- Carries a robot's wrist; three nested drive shafts, 45 mm outside, turn within it.
- Datum: the rear joint face, z = 0, on the forearm's axis.
- Rear: the elbow housing has a 144 mm pilot bore, 7 mm deep, and 12 M10 threads on a 178 mm circle. A 2.5 mm O-ring at the bore's bottom is squeezed to 2 mm by the spigot's end.
- Front: the wrist reducer's flange seats at z = 683, with a 160 mm pilot and 12 M8 on 178 mm. Its grease must stay in front, and goes in and out by M10 plugs above and below; its hollow input runs through a 60 × 80 × 10 mm lip seal near z = 615.
- Worst load, in a hard stop: 6.9 kN across the axis, 1,405 mm ahead of the datum. Twist up to 2.5 kN m.
- Light weight matters, as it hangs far out. Cable clamps must find a hold outside: one by two M6 52 mm apart along the axis, about z = 85, and one by two M6 24 mm apart across it, at z = 360. So must the bracket for the gripper's cable and hose, by two M6 28 mm apart across the axis, at z = 160.
- 200 robots a year, one each.

A round tube suits load from every side. It is 146 mm across with 9 mm walls and thickens toward the rear joint. Where the thin part begins, 280 mm ahead of the joint, the hard stop gives 6.9 × 1.125 = 7.8 kN m, or 62 MPa; A356-T6 yields at 165 MPa.

I cast it because tube, flange, swelling, inner wall and clamp pads come in one piece. Turning both ends in line keeps the shafts straight.

At the rear, a 202 mm flange, 20 mm thick, takes the twelve M10. The worst one is pulled with 4 × 9,700 / (12 × 0.178) = 18 kN, below its preload. The flange's back is turned flat for their washers, with a 3 mm round at the tube's root.

At the front the tube swells to 198 mm for the reducer. A 17 mm wall behind it holds the lip seal and shuts the grease in.

The part in CadQuery (millimetres):

```python
"""Forearm. z runs forward from the elbow's axis, so the rear joint face, the brief's datum, lies at z = 340; y points up. J4 is the wrist reducer's joint."""

import math
import cadquery as cq

FOREARM = 1280
STOCK = 3                                    # left on castings for machining
SLIP = 0.04                                  # a third of the rear spigot's play in its pilot bore
PITCH = {6: 1, 8: 1.25}
TAP_DRILL = {6: 5, 8: 6.8}
CLEARANCE = {10: 11}
LEAD = 0.8                                   # lead-in at the mouth of a seat
CENTRE = [(0, 0)]


def polar(radius, angle):
    return radius * math.cos(math.radians(angle)), radius * math.sin(math.radians(angle))


def ring(d, count, start=0.0):
    return [polar(d / 2, start + 360 * k / count) for k in range(count)]


def spin(corners):
    """Revolves corners (radius, z, rounding) about z. The first corner is sharp."""
    profile = cq.Workplane("XZ").moveTo(*corners[0][:2])
    for before, here, after in zip(corners, corners[1:], [*corners[2:], corners[0]]):
        at, r = cq.Vector(*here[:2]), here[2] if len(here) > 2 else 0
        if not r:
            profile = profile.lineTo(at.x, at.y)
            continue
        a = (cq.Vector(*before[:2]) - at).normalized()
        b = (cq.Vector(*after[:2]) - at).normalized()
        half = math.acos(a.dot(b)) / 2
        reach = r / math.tan(half)
        start, end = at + a * reach, at + b * reach
        middle = at + (a + b).normalized() * (r / math.sin(half) - r)
        profile = profile.lineTo(start.x, start.y).threePointArc((middle.x, middle.y), (end.x, end.y))
    return profile.close().revolve(360, (0, 0, 0), (0, 1, 0))


def pad(plane, width, height, depth, edge, x=0):
    """A block with rounded corners below a plane; edge rounds its outer rim."""
    block = (
        cq.Workplane("XY", origin=(x, 0, -depth))
        .rect(width, height)
        .extrude(depth)
        .edges("|Z")
        .fillet(8)
        .faces(">Z")
        .edges()
        .fillet(edge)
    )
    return block.val().moved(cq.Location(plane))


def drilled(body, plane, spots, d, depth):
    return body.copyWorkplane(cq.Workplane(plane)).pushPoints(spots).hole(d, depth)


def tapped(body, plane, spots, m, thread):
    return (
        body.copyWorkplane(cq.Workplane(plane))
        .pushPoints(spots)
        .cboreHole(TAP_DRILL[m], m, thread, thread + 3 * PITCH[m])
    )


ARM_CLAMP_SPAN, HOSE_CLAMP_SPAN = 52, 24
CLAMP_GRIP = 10
INPUT_SEAL = (60, 80, 10)                    # shaft, seat and width of the FKM lip seal on the reducer's input
J4_BODY, J4_BACK = 160, 52
J4_SCREWS = ring(178, 12, 15)
SPIGOT = 5
PILOT = 15

CASE_FRONT = 340
FOREARM_SCREWS, FOREARM_SPIGOT, J4_OUTPUT = ring(178, 12, 15), 144, 205
FOREARM_END, FOREARM_FLANGE, TUBE_RADIUS, TUBE_WALL = FOREARM - J4_OUTPUT - J4_BACK, 20, 73, 9
FLANGE_BACK = CASE_FRONT + FOREARM_FLANGE
ROOT_RADIUS = 77
ROOT_ROUND = 3
ELBOW_CLAMP_AT = cq.Plane((*polar(88, -60), 425), (*polar(1, 30), 0), (*polar(1, -60), 0))
HOSE_CLAMP_AT = cq.Plane((*polar(86, 75), 700), (0, 0, 1), (*polar(1, 75), 0))
OUTLET_AT, OUTLET_SCREWS = cq.Plane((*polar(82, 140), 500), (0, 0, 1), (*polar(1, 140), 0)), [(0, -14), (0, 14)]
BULKHEAD_WALL = (944, 961)                   # with its lip seal it shuts the J4 reducer's grease in
SWELL_PLUGS = [cq.Plane((0, s * 90, 969), (1, 0, 0), (0, s * 0.8, -0.6)) for s in (-1, 1)]

rear, shoulder, bore = CASE_FRONT - SPIGOT, FLANGE_BACK + STOCK, TUBE_RADIUS - TUBE_WALL
spigot = FOREARM_SPIGOT / 2 - 1.5 * SLIP

# outside, with its pads and plug seats
piece = spin([
    (0, rear), (spigot, rear), (spigot, CASE_FRONT), (101, CASE_FRONT), (101, shoulder),
    (ROOT_RADIUS, shoulder, ROOT_ROUND), (TUBE_RADIUS, 620, 500), (TUBE_RADIUS, 950, 40),
    (99, 985, 14), (99, FOREARM_END), (0, FOREARM_END),
])
piece = piece.union(pad(ELBOW_CLAMP_AT, 28, 76, 30, 3))
piece = piece.union(pad(HOSE_CLAMP_AT, 44, 52, 24, 3))
piece = piece.union(pad(OUTLET_AT, 38, 56, 16, 2, x=5))
plug_seat = spin([(0, -8), (15, -8), (11, 0, 2), (0, 0)]).val()
for plane in SWELL_PLUGS:
    piece = piece.union(plug_seat.moved(cq.Location(plane)))

# bore, with the seal seat in the bulkhead and the J4 case pilot
near, far = BULKHEAD_WALL
mouth, pilot, seal = J4_BODY / 2 - STOCK, J4_BODY / 2, INPUT_SEAL[1] / 2
seal_floor, pilot_floor = far - INPUT_SEAL[2] - 2, FOREARM_END - PILOT - 1
piece = piece.cut(spin([
    (0, rear), (bore, rear), (bore, near, 8), (35, near), (35, seal_floor),
    (seal, seal_floor), (seal, far - LEAD), (seal + LEAD, far), (bore, far, 4),
    (mouth, 986, 10), (mouth, pilot_floor), (pilot, pilot_floor),
    (pilot, FOREARM_END - LEAD), (pilot + LEAD, FOREARM_END), (0, FOREARM_END),
]))

# back of the flange
root_top = shoulder + 2 * ROOT_ROUND
piece = piece.cut(spin([
    (110, FLANGE_BACK), (110, root_top), (ROOT_RADIUS, root_top), (ROOT_RADIUS, FLANGE_BACK, ROOT_ROUND),
]))

# holes
flange_plane = cq.Plane((0, 0, FLANGE_BACK), (1, 0, 0), (0, 0, 1))
end_plane = cq.Plane((0, 0, FOREARM_END), (1, 0, 0), (0, 0, 1))
piece = drilled(piece, flange_plane, FOREARM_SCREWS, CLEARANCE[10], FOREARM_FLANGE + SPIGOT + STOCK)
piece = tapped(piece, end_plane, J4_SCREWS, 8, 23)
for plane in SWELL_PLUGS:
    piece = drilled(piece, plane, CENTRE, 10, 21)
piece = tapped(piece, OUTLET_AT, OUTLET_SCREWS, 6, 11)
for plane, span in ((ELBOW_CLAMP_AT, ARM_CLAMP_SPAN), (HOSE_CLAMP_AT, HOSE_CLAMP_SPAN)):
    piece = tapped(piece, plane, [(0, -span / 2), (0, span / 2)], 6, CLAMP_GRIP + 3)

result = piece
```
